- Compound gear, the first reduction after the motor in a robot vacuum's wheel drive.
- z = 0 is the gearcase's inboard face; the case floor's inside is at z 1.8.
- Driven by a nylon pinion: module 0.5, 12 teeth, shifted +0.3, at z 2.4 to 7.4, 15.0 away. Ratio 4:1.
- Drives a nylon wheel: module 0.6, 54 teeth, shifted −0.3, at z 8.2 to 12.2, 20.1 away. Ratio 54:13.
- Turns on a fixed steel pin of 2.0. The pin stands in a boss 4.6 across that rises to z 5.0; the lid's thrust face is at z 12.8.
- Peak torque 0.05 N m; about 1,400 rpm in normal running, both directions.
- Greased, closed case.
- 400,000 a year.

Both mates are nylon, so acetal gives an unlike pair that runs quietly on little grease. At this volume the gear is moulded in one piece, with both sets of teeth true to one bore.

The wheel has 48 teeth, 3.6 wide. The 13-tooth pinion is 6 long, which covers its mate's full 4 mm. At peak torque the pinion's teeth carry 0.05 / 0.0039 = 13 N. With a form factor of 0.3 that is 13 / (4 × 0.6 × 0.3) = 18 MPa at the root, modest for acetal. The pinion is shifted by +0.3, which thickens its roots; the wheel is shifted by −0.3 to match.

The pin's boss would collide with a plain hub. A recess of 5.2 takes it, so the pin can be held deep and the gear still has 7.4 of bearing length. End play is 0.2 at each end.

The wheel's web is dished to 1.8 from both sides, so that it cools evenly and stays flat. The gate is on the hub.

The part in build123d (millimetres):

```python
"""First wheel gear."""

import math
from build123d import *

DRAFT = 0.75
THIN = 1.8
PLAY = 0.2
CASE_D, CASE_GAP = 13.2, 2.4  # from the case's inboard face to the lid, and to the lowest gears in the case; this one begins at 3
GEAR_PIN = 2
PIN_BOSS = 5
PIN_BOSS_D = 4.6
HUB_TOP = CASE_D - 0.6
WHEEL_GEARS = [(0.5, 12, 48), (0.6, 13, 54), (0.8, 12, 49)]  # module, pinion, wheel


def polar(at, r, angle):
    return at[0] + r * math.cos(math.radians(angle)), at[1] + r * math.sin(math.radians(angle))


ORIGIN = (0, 0)


def discs(d, places=(ORIGIN,), bore=0):
    with BuildSketch() as sketch:
        with Locations(*places):
            Circle(d / 2)
            if bore:
                Circle(bore / 2, mode=Mode.SUBTRACT)
    return sketch.sketch


def outline(*points, r=0):
    """A closed outline; an entry of two points is an arc through the first to the second."""
    edges, at = [], points[0]
    for to in (*points[1:], points[0]):
        if isinstance(to[0], tuple):
            edges.append(Edge.make_three_point_arc(at, *to))
            at = to[1]
        elif math.dist(to, at) > 1e-6:
            edges.append(Edge.make_line(at, to))
            at = to
    with BuildSketch() as sketch:
        add(Face(Wire(edges)))
        if r:
            fillet(sketch.vertices(), r)
    return sketch.sketch


def teeth(module, count, shift=0):
    """Spur gear, 20 degrees, with a tenth of the module off each tooth for backlash."""
    pitch, pressure = module * count / 2, math.radians(20)
    base, root, tip = pitch * math.cos(pressure), pitch - (1.25 - shift) * module, pitch + (1 + shift) * module
    involute = lambda r: math.tan(a := math.acos(min(base / r, 1))) - a
    half = lambda r: math.degrees((math.pi / 2 + 2 * shift * math.tan(pressure) - 0.1) / count + involute(pitch) - involute(r))
    foot = max(root, base)
    middle, points = (foot + tip) / 2, []
    for k in range(count):
        on = lambda r, side: polar(ORIGIN, r, 360 * k / count + side * half(r))
        points += [on(root, -1), on(foot, -1), (on(middle, -1), on(tip, -1)), on(tip, 1), (on(middle, 1), on(foot, 1)), on(root, 1)]
    return outline(*points)


def drafted(sketch, z0, z1, lean=DRAFT, on=Plane.XY):
    """The sketch at z0, drawn to z1 and narrowing on the way."""
    solids = []
    for face in sketch.faces():
        solid = Solid.extrude(face.translate((0, 0, z0)), (0, 0, z1 - z0))
        if lean:
            walls = [f for f in solid.faces() if abs(f.normal_at().Z) < 0.01]
            solid = solid.draft(walls, Plane((0, 0, z0), z_dir=(0, 0, z1 - z0)), lean)
        solids.append(solid.transform_shape(on.reverse_transform))
    return solids


def pad(sketch, z0, z1, lean=DRAFT, on=Plane.XY):
    add(drafted(sketch, z0, z1, lean, on))


def pocket(sketch, z0, z1, lean=DRAFT, on=Plane.XY):
    add(drafted(sketch, z0, z1, lean, on), mode=Mode.SUBTRACT)


def plate(sketch, z0, z1, on=Plane.XY):
    pad(sketch, z0, z1, 0, on)


def pierce(sketch, z0, z1, on=Plane.XY):
    pocket(sketch, z0, z1, 0, on)


def holes(d, places, z0, z1):
    pierce(discs(d, places), z0, z1)


SHIFT = 0.3  # profile shift, plus on the pinions and minus on their wheels


def gear_wheel(module, count, z0, z1, hub, shift=-SHIFT):
    """Toothed rim on a web of 1.8."""
    plate(teeth(module, count, shift), z0, z1)
    dish, depth = discs(module * (count - 9), bore=hub), (z1 - z0 - THIN) / 2
    pocket(dish, z0, z0 + depth, 3)
    pocket(dish, z1, z1 - depth, 3)


def make_compound_gear(first, second, wheel, pinion, top=HUB_TOP):
    """The wheel of one stage with the pinion of the next; wheel and pinion are their spans along z. A wheel that lies below its pinion is recessed for the pin's boss."""
    with BuildPart() as gear:
        gear_wheel(first[0], first[2], *wheel, second[0] * (second[1] + 3.5))
        plate(teeth(*second[:2], SHIFT), *pinion)
        plate(discs(4.6), min(*wheel, *pinion), top)
        holes(GEAR_PIN + 0.12, [ORIGIN], CASE_GAP, top)
        if wheel < pinion:
            holes(PIN_BOSS_D + 0.6, [ORIGIN], CASE_GAP, PIN_BOSS + PLAY)
    return gear.part


result = make_compound_gear(*WHEEL_GEARS[:2], (3, 6.6), (6.6, HUB_TOP))
```
